This side wall of a clear spider enclosure lets air through low and high, locates two door rails and stops the sliding door. Measure from the middle of its bottom edge, which stands on the floor. The front and back walls, 3 mm clear acrylic, meet it 47 mm to either side, and the roof rests on it at 142 mm.

The rails are 6 x 6 mm bars that run 3 mm past its inner face, against the front wall. The lower one lies at 31 to 37 mm, with a groove 3.4 mm wide and 3 mm deep in its top, 1 mm from its front. The upper one is its mirror image about 77 mm. The shut door pushes on the inner face between them with up to 50 N. Damp substrate reaches 25 mm, no opening may exceed 2.5 mm, and 300 are needed a year.

Acrylic of 3 mm matches the neighbours and can be cemented to them. The wall is 94 x 142 mm, laser cut with the vents first.

Two seats, cut right through, set the rails' distance. Each rail's web and back bear on its seat, while the lips' tips have 0.2 mm of play. A tongue 3 mm wide is left standing in each seat. It enters the groove and closes its end, which would otherwise be a hole of 3.4 x 3 mm.

There are five rows of 11 vents, 2.2 mm in diameter. Two rows at 42 and 50 mm let air in above the substrate, and three at 117, 125 and 133 mm let it out. The 7.5 mm pitch leaves a 2.4 mm web between the first vent and the upper seat.

The 50 N push spreads over some 80 mm of door edge, 3 mm thick: about 0.2 MPa.

The part in CadQuery (millimetres):

```python
"""Left wall. Two seats set the rails' distance, each with a tongue that closes the groove"""

import cadquery as cq

SHEET = 3
WIDTH = 100  # square footprint
INSIDE = WIDTH - 2 * SHEET
WALL_H = 142
SILL_H = 37  # holds back the substrate
OPENING_H = 80
OPENING_MID = SILL_H + OPENING_H / 2
VENT_D = 2.2
SIDE_VENTS = 11
SIDE_PITCH = 7.5
SIDE_ROWS = (42, 50, 117, 125, 133)
RAIL = 6  # square, routed all round
FRONT_LIP = 1  # backed by the front wall; the inner lip stands free and is the thicker one
GROOVE_W, GROOVE_DEPTH = 3.4, 3  # for a door of extruded sheet, 2.85 to 3.15 by ISO 7823-2
SEAT_PLAY = 0.2  # round the lips' tips and the left wall's tongue; a rail's web and back bear on the seat


def rail_section(play=0):
    """The lower rail's section, from its front bottom corner; with play, its seat."""
    return (
        cq.Sketch()
        .push([(RAIL / 2, (RAIL + play) / 2)])
        .rect(RAIL, RAIL + play)
        .reset()
        .push([(FRONT_LIP + GROOVE_W / 2, RAIL - GROOVE_DEPTH / 2 + play)])
        .rect(GROOVE_W - 2 * play, GROOVE_DEPTH, mode="s")
        .reset()
    )


seat = (
    cq.Workplane("XY", origin=(-INSIDE / 2, SILL_H - RAIL, 0))
    .placeSketch(rail_section(SEAT_PLAY))
    .extrude(SHEET)
)
vents = [
    ((i - (SIDE_VENTS - 1) / 2) * SIDE_PITCH, height)
    for height in SIDE_ROWS
    for i in range(SIDE_VENTS)
]
wall = (
    cq.Workplane("XY")
    .box(INSIDE, WALL_H, SHEET, centered=(True, False, False))
    .cut(seat)
    .cut(seat.mirror("XZ", (0, OPENING_MID, 0)))
    .faces(">Z")
    .workplane(origin=(0, 0, 0))
    .pushPoints(vents)
    .hole(VENT_D)
)

result = wall
```
